This plate joins a 1 kg propeller motor, 102 mm across and 10 N m at its peak, to the flanged sleeve on its stalk, and should come off with the motor so that the motor's screws can be reached. On the motor's axis, with the motor's rear face as datum, the motor has four M4 threads on a 30 mm circle; the sleeve has a recess 38 across and 6 deep and four clearance holes for M4 on 36 (upright) × 44; a speed controller's heat plate bolts on behind with two M3 screws 39 above the axis and 25 each side; and the cowling's four M3 screws come in radially at 45° to the upright, 3.5 behind the datum, through bosses that end on a 118.1 mm circle. Cooling air must pass from front to back in thin air at -70 °C; six a year.

The plate is also the controller's heat path, so it is aluminium: 6061-T6, turned, then drilled and windowed on the mill, and anodised.

Its disc is 118 across, to meet the cowling's bosses, and 7 thick, which leaves 2 mm each side of the radial M3 threads. A pilot of 37.95, standing 1.5 proud, centres it in the sleeve's recess. The motor's screw heads lie in what is left of that recess.

The sleeve's screws come from behind into threads in this plate. With the cowling slid back, undo those four, and plate and motor come away together with the motor's screws exposed. At 10 N m each sees only 88 N.

Three curved windows, 22 wide, let air through at both sides and below. The top stays solid, so heat from the controller's plate has metal to spread into. A 16 mm hole clears the middle.

CAD program (FreeCAD, mm):

```python
"""Motor mount. z = 0 is the motor's face, with z forward and x up. It comes off its sleeve with the motor on it, which lays the motor's screws open."""

import math
import FreeCAD as App
import Part
from FreeCAD import Vector

SIDES = (-1, 1)  # left, right
MOUTH = 0.3
CLEAR = {3: 3.4, 4: 4.5, 5: 5.5, 6: 6.6}  # clearance holes
MOTOR_STALK = (40, 37, 1250, 3)
MOTOR_Z = 1263
MOTOR_CIRCLE = 30
MOUNT = (118, 7)
MOUNT_HOLE = 16
MOUNT_WINDOW = (41, 22, 20)  # radius, width, degrees each way
MOUNT_PILOT = 1.5
FLANGE_SCREWS = (36, 44)
PILOT_FIT = 0.05
PLATE_SCREWS = (39, 50)


def turned(*corners):
    """A half section (radius, z), revolved about z."""
    points = [Vector(r, 0, z) for r, z in corners]
    face = Part.Face(Part.makePolygon(points + points[:1]))
    return face.revolve(Vector(0, 0, 0), Vector(0, 0, 1), 360)


def polar(radius, degrees):
    return Vector(radius * math.cos(math.radians(degrees)), radius * math.sin(math.radians(degrees)), 0)


def grid(dx, dy):
    return [Vector(i * dx / 2, j * dy / 2, 0) for i in SIDES for j in SIDES]


MOTOR_SCREWS = [polar(MOTOR_CIRCLE / 2, a) for a in range(45, 360, 90)]
MOUNT_RECESS = (38, MOTOR_Z - MOTOR_STALK[2])  # room for the screws' heads, and the stalk's stop
MOUNT_SEAT = MOUNT[1] + MOUNT_PILOT  # of the motor's screws
MOUNT_WINDOWS, NACELLE_SCREWS, NACELLE_TAP = (90, 180, 270), range(45, 360, 90), 9
PLATE_HOLES = [Vector(PLATE_SCREWS[0], side * PLATE_SCREWS[1] / 2, 0) for side in SIDES]


def window(middle):
    """An arc-shaped slot with round ends, down from z = 0."""
    radius, width, half = MOUNT_WINDOW
    inner, outer = radius - width / 2, radius + width / 2
    start, end = middle - half, middle + half
    start_tip = polar(radius, start) + polar(width / 2, start - 90)
    end_tip = polar(radius, end) + polar(width / 2, end + 90)
    wire = Part.Wire([
        Part.Arc(polar(outer, start), polar(outer, middle), polar(outer, end)).toShape(),
        Part.Arc(polar(outer, end), end_tip, polar(inner, end)).toShape(),
        Part.Arc(polar(inner, end), polar(inner, middle), polar(inner, start)).toShape(),
        Part.Arc(polar(inner, start), start_tip, polar(outer, start)).toShape(),
    ])
    return Part.Face(wire).extrude(Vector(0, 0, -MOUNT_SEAT))


def holes(places, radius):
    return [Part.makeCylinder(radius, MOUNT_SEAT, p, Vector(0, 0, -1)) for p in places]


(d, thick), pilot = MOUNT, (MOUNT_RECESS[0] - PILOT_FIT) / 2
mount = turned((MOUNT_HOLE / 2, 0), (d / 2, 0), (d / 2, -thick), (pilot, -thick), (pilot, MOUTH - MOUNT_SEAT), (pilot - MOUTH, -MOUNT_SEAT), (MOUNT_HOLE / 2, -MOUNT_SEAT))

cuts = [window(middle) for middle in MOUNT_WINDOWS]
cuts += holes(MOTOR_SCREWS, CLEAR[4] / 2)
cuts += holes(PLATE_HOLES, 3 / 2)
cuts += holes(grid(*FLANGE_SCREWS), 4 / 2)
for a in NACELLE_SCREWS:
    cuts.append(Part.makeCylinder(3 / 2, NACELLE_TAP, polar(d / 2, a) + Vector(0, 0, -thick / 2), polar(-1, a)))
mount = mount.cut(cuts)

result = mount
Part.show(result)
```
